This is the output member of a cycloidal reducer; 300 a year. Two cranks turn in it, and it reaches through two swinging discs to a second plate that holds the cranks' other ends.

Heights run from the output shaft's seat.
- Output shaft: 40 mm spigot, 2.5 mm long; six M5 screws on a 60 mm circle and a 4 mm dowel.
- Main bearing, 70 × 90 × 10: from 7.5 to 17.5 mm.
- Crank bearings, 22 mm outside: from 8.7 to 14.7 mm, 21 mm off the axis at 0 and 180 degrees, each held by a 1 mm circlip below it. On each lies a thrust washer, 20 mm outside, from 14.7 to 17.2 mm.
- Discs: from 17.5 to 33.5 mm. They orbit by 0.8 mm. Their two windows are 18.6 mm wide, curved on a 24 mm radius at 90 and 270 degrees, with 50 degrees between end centres.
- Second plate: seats at 33.5 mm with four M5 screws and two 4 mm dowels.

Peak torque is 34 N m, half of it through the second plate. The crank seats of both plates must line up within 0.007 mm.

Alignment rules this part. The crank seats run straight through at 22.002 mm, with a circlip groove instead of a shoulder, so they can be ground in line with the second plate's while the two are screwed together. The dowels sit at unequal radii, 24 and 21 mm, so the pair goes together one way only. A 60 degree centre at the 14 mm middle hole holds the pair for grinding the 70.01 mm journal.

Two curved pillars, 16 mm wide and 16 mm tall, are milled in one piece with the plate. After the 0.8 mm orbit they clear the windows by 0.5 mm. Each passes 17 / 0.024 / 2 = 350 N, so their bulk serves stiffness.

42CrMo4 is strong enough without hardening, which would move the seats. Between a circlip groove and the journal's grinding run-out 2.1 mm of metal is left.

CAD program (CadQuery, mm):

```python
"""Carrier."""

import math
import cadquery as cq

BEARING_FIT = 0.01
EDGE, RELIEF_DEPTH, RELIEF_W = 0.5, 0.4, 1  # lead-in and broken edge; run-out beside a ground shoulder
PITCH = {3: 0.5, 4: 0.7, 5: 0.8, 6: 1.0}
SIX = tuple(range(0, 360, 60))
DISC_PITCH = 8
MAIN_BEARING, CRANK_BEARING = (70, 90, 10), (10, 22, 6)  # angular contact 7814 and 7900; each pair is preloaded by a shim, and has no play
THRUST_T = 2.5
ECCENTRIC_PROUD = 0.3  # holds the washers off the discs, which run between carrier and hold plate
SEAT_PLAY = 0.002
CRANK_SEAT_D = CRANK_BEARING[1] + SEAT_PLAY
MAIN_JOURNAL_D = MAIN_BEARING[0] + BEARING_FIT
MODULE = 1
SUN_TEETH = 12
PLANET_TEETH = 30
CRANK_R, CRANK_ANGLES = MODULE * (SUN_TEETH + PLANET_TEETH) / 2, (0, 180)
CARRIER_T = 17.5
RIM_D = 76
MIDDLE_HOLE_D = 14
PILLAR_R, PILLAR_W, PILLAR_ARC, PILLAR_ANGLES = 24, 16, 50, (90, 270)
PILLAR_SCREW_ANGLES = tuple(a + side * PILLAR_ARC / 2 for a in PILLAR_ANGLES for side in (-1, 1))
CRANK_SEAT_DEPTH = ECCENTRIC_PROUD + THRUST_T + CRANK_BEARING[2]
CIRCLIP_D, CIRCLIP_T, CIRCLIP_GROOVE_W = 23, 1, 1.1  # DIN 472 22
RECESS_D, RECESS_DEPTH = 40, 3
DOWEL_D = 4
PILLAR_DOWEL_RADII, PILLAR_DOWEL_HOLE_D = (PILLAR_R, 21), DOWEL_D - 0.01  # unequal, so that the pair goes together one way only, and tight in both, so that it has no play
PILLAR_DOWELS = list(zip(PILLAR_DOWEL_RADII, PILLAR_ANGLES))
PAIR_CENTRE_D, SHOULDER_STOCK = 16, 0.1  # a 60 degree centre at each end of the pair; each journal's run-out stands this far off its ground shoulder
PAIR_CENTRE_DEPTH = (PAIR_CENTRE_D - MIDDLE_HOLE_D) / 2 / math.tan(math.radians(30))
OUTPUT_PCD = 60
OUTPUT_DOWEL_ANGLE = 60
OUTPUT_SCREW_ANGLES = tuple(a + 30 for a in SIX)


def polar(r, angle, z=0):
    return (r * math.cos(math.radians(angle)), r * math.sin(math.radians(angle)), z)


def circle_of(r, angles, z=0):
    return [polar(r, a, z) for a in angles]


def chamfered(profile):
    """The corners (diameter, z) of a turned profile whose rows are (diameter, z) or (diameter, z, chamfer)."""
    corners = []
    for k, (d, z, *edge) in enumerate(profile):
        if not edge:
            corners.append((d, z))
            continue
        for other in (profile[k - 1], profile[(k + 1) % len(profile)]):
            share = edge[0] / math.hypot((other[0] - d) / 2, other[1] - z)
            corners.append((d + (other[0] - d) * share, z + (other[1] - z) * share))
    return corners


def turned(profile):
    points = [(d / 2, z) for d, z in chamfered(profile)]
    return cq.Workplane("XZ").polyline(points).close().revolve(360, (0, 0, 0), (0, 1, 0))


def relief(d, z, width=RELIEF_W):
    """A round-bottomed run-out for the grinding wheel in a journal of diameter d, with its middle at z."""
    return (
        cq.Workplane("XZ")
        .moveTo(d / 2 - RELIEF_DEPTH + width, z)
        .slot2D(2 * width, width)
        .revolve(360, (0, 0, 0), (0, 1, 0))
    )


def drilled(d, depth, mouth=0.3):
    """A hole down from z = 0 with a chamfered mouth and a 140 degree point."""
    return turned([(0, 0), (d + 2 * mouth, 0), (d, -mouth), (d, -depth), (0, -depth - d / 2 * math.tan(math.radians(20)))])


def tap_drill_depth(d, depth):
    return depth + 3 * PITCH[d]


def tapped(d, depth):
    """A blind thread down from z = 0, with its core hole three pitches deeper."""
    core, bottom = d - PITCH[d], tap_drill_depth(d, depth)
    rows = [(0, 0), (d + 0.4, 0), (d, -0.2), (d, -depth), (core, -depth), (core, -bottom), (0, -bottom - core / 2 * math.tan(math.radians(20)))]
    return turned(rows)


def from_below(tool):
    return tool.rotate((0, 0, 0), (1, 0, 0), 180)


def crank_bore(length, groove):
    """A crank's seat, straight through so that carrier and hold plate can be ground in line. The circlip's groove begins at that level."""
    top = groove + CIRCLIP_GROOVE_W
    rows = [(0, 0), (CRANK_SEAT_D + 2 * EDGE, 0), (CRANK_SEAT_D, EDGE), (CRANK_SEAT_D, groove), (CIRCLIP_D, groove), (CIRCLIP_D, top), (CRANK_SEAT_D, top),
            (CRANK_SEAT_D, length - EDGE), (CRANK_SEAT_D + 2 * EDGE, length), (0, length)]
    return turned(rows)


def pillar(angle, width, z, height):
    inner, outer = PILLAR_R - width / 2, PILLAR_R + width / 2
    start, end = angle - PILLAR_ARC / 2, angle + PILLAR_ARC / 2
    return (
        cq.Workplane("XY", origin=(0, 0, z))
        .moveTo(*polar(outer, start)[:2])
        .threePointArc(polar(outer, angle), polar(outer, end))
        .tangentArcPoint(polar(inner, end), relative=False)
        .threePointArc(polar(inner, angle), polar(inner, start))
        .tangentArcPoint(polar(outer, start), relative=False)
        .close()
        .extrude(height)
    )


CARRIER_RIM_H = CARRIER_T - MAIN_BEARING[2]
PILLAR_TOP = CARRIER_T + 2 * DISC_PITCH
CARRIER_OUTSIDE = [(RIM_D, 0, EDGE), (RIM_D, CARRIER_RIM_H), (MAIN_JOURNAL_D, CARRIER_RIM_H), (MAIN_JOURNAL_D, CARRIER_T, EDGE)]
CARRIER_BORE = [(MIDDLE_HOLE_D, CARRIER_T), (MIDDLE_HOLE_D, RECESS_DEPTH + PAIR_CENTRE_DEPTH), (PAIR_CENTRE_D, RECESS_DEPTH), (RECESS_D, RECESS_DEPTH), (RECESS_D, 0, EDGE)]
CARRIER_RELIEF_Z = CARRIER_RIM_H + SHOULDER_STOCK + RELIEF_W / 2
CARRIER_GROOVE_Z = CARRIER_T - CRANK_SEAT_DEPTH - CIRCLIP_T
PILLAR_TAP_DEPTH, PILLAR_DOWEL_DEPTH, OUTPUT_TAP_DEPTH, OUTPUT_DOWEL_DEPTH = 10, 11, 9, 7

carrier = turned(CARRIER_OUTSIDE + CARRIER_BORE).cut(relief(MAIN_JOURNAL_D, CARRIER_RELIEF_Z))
for angle in PILLAR_ANGLES:
    carrier = carrier.union(pillar(angle, PILLAR_W, CARRIER_T, 2 * DISC_PITCH))
for point in circle_of(CRANK_R, CRANK_ANGLES):
    carrier = carrier.cut(crank_bore(CARRIER_T, CARRIER_GROOVE_Z).translate(point))
for point in circle_of(PILLAR_R, PILLAR_SCREW_ANGLES, PILLAR_TOP):
    carrier = carrier.cut(tapped(5, PILLAR_TAP_DEPTH).translate(point))
for r, angle in PILLAR_DOWELS:
    carrier = carrier.cut(drilled(PILLAR_DOWEL_HOLE_D, PILLAR_DOWEL_DEPTH).translate(polar(r, angle, PILLAR_TOP)))
for point in circle_of(OUTPUT_PCD / 2, OUTPUT_SCREW_ANGLES):
    carrier = carrier.cut(from_below(tapped(5, OUTPUT_TAP_DEPTH)).translate(point))
carrier = carrier.cut(from_below(drilled(DOWEL_D, OUTPUT_DOWEL_DEPTH)).translate(polar(OUTPUT_PCD / 2, OUTPUT_DOWEL_ANGLE)))

result = carrier
```
